Eight small infrared lamps on a circuit board shine through a slotted disc, and this part must keep their beams apart and carry the mask that trims them. With the board's top as datum height and the disc's axis as origin, the beams stand at x = 0, y = 12 to 23.2 mm in steps of 1.6; two 2 mm dowels at (±16, 22.5) come up through the board, and two M2.5 pan-head screws at (±9.5, 17.6) go down through it. The mask is a 7.6 x 14 x 0.3 foil centred at y = 17.6, with 1.1 mm holes at (2.2, 22.6) and (-2.2, 12.6), and its top must lie 0.5 mm under the disc, whose face is at 5.8. The disc is 0.3 mm thick with windows 0.8 mm wide, a 19 mm hub turns on the axis, and 1,500 are needed a year.

Eight fine bores in an opaque part, 1,500 times a year, suit a mould. I use black glass-filled PBT, parted at the foot, with the core carrying the lamp room and all the pins.

The block is 12 x 14.8 and 5 high, which puts the mask's top at 5.3. It stays 0.7 clear of the hub. A lamp room 2.5 deep is closed all round, so light leaves only by the bores. These are 1 mm wide and 2.5 long, so no straight ray leans more than 22°. At the disc's far face, 1.1 mm up, light reaches 0.94 mm from a bore's centre. The next window begins at 1.2.

A foot 38 x 11 and 2 thick takes the screws in 2.7 holes and the dowels in 2.1 holes. Two 1 mm pips, 0.3 high, locate the mask and end flush with it. The outer walls and the lamp room have 1° of draft.

The part in CadQuery (millimetres):

```python
"""Light guide."""

import cadquery as cq

M25_CLEAR = 2.7
TRACKS = ["D1", "D2", "D4", "D8", "D10", "D20", "PARITY", "STROBE"]  # from the inside outward
TRACK_R = [12 + 1.6 * i for i in range(len(TRACKS))]
HEAD_Y = (TRACK_R[0] + TRACK_R[-1]) / 2
FOIL_T = 0.3
DOWELS = [(side * 16, 22.5) for side in (-1, 1)]  # line up the guide with the lamps' board
DOWEL_HOLE = 2.1
GUIDE_W, GUIDE_L, GUIDE_H = 12, 14.8, 5
GUIDE_BORE, GUIDE_DRAFT, GUIDE_R, GUIDE_ROOT_R = 1, 1, 0.5, 0.25
LAMP_ROOM = (9, 12.8, 2.5)  # shut all round, so that light leaves by the bores only
PLATE_W, PLATE_L, PLATE_T, PLATE_R, PLATE_Y = 38, 11, 2, 3, 20  # the guide's foot
GUIDE_SCREWS = [(side * 9.5, HEAD_Y) for side in (-1, 1)]
PIP_D, PIPS = 1, [(side * 2.2, HEAD_Y + side * 5) for side in (-1, 1)]  # locate the mask


def drafted_block(width, length, height, radius, y):
    outline = cq.Sketch().rect(width, length).vertices().fillet(radius)
    return cq.Workplane("XY").center(0, y).placeSketch(outline).extrude(height, taper=GUIDE_DRAFT)


def lamp_room():
    width, length, height = LAMP_ROOM
    room = drafted_block(width, length, height, GUIDE_R, HEAD_Y)
    return room.faces(">Z").edges().fillet(GUIDE_ROOT_R)


# the edges where the guide rises from the top of its foot
root = cq.selectors.BoxSelector(
    (-GUIDE_W / 2, HEAD_Y - GUIDE_L / 2, PLATE_T - 0.1),
    (GUIDE_W / 2, HEAD_Y + GUIDE_L / 2, PLATE_T + 0.1),
)

guide = (
    drafted_block(GUIDE_W, GUIDE_L, GUIDE_H, GUIDE_R, HEAD_Y)
    .union(drafted_block(PLATE_W, PLATE_L, PLATE_T, PLATE_R, PLATE_Y))
    .edges(root)
    .fillet(GUIDE_ROOT_R)
    .cut(lamp_room())
)

result = (
    guide.faces(">Z")
    .workplane(origin=(0, 0, 0))
    .pushPoints([(0, r) for r in TRACK_R])
    .hole(GUIDE_BORE)
    .pushPoints(GUIDE_SCREWS)
    .hole(M25_CLEAR)
    .pushPoints(DOWELS)
    .hole(DOWEL_HOLE)
    .pushPoints(PIPS)
    .circle(PIP_D / 2)
    .extrude(FOIL_T)
)
```
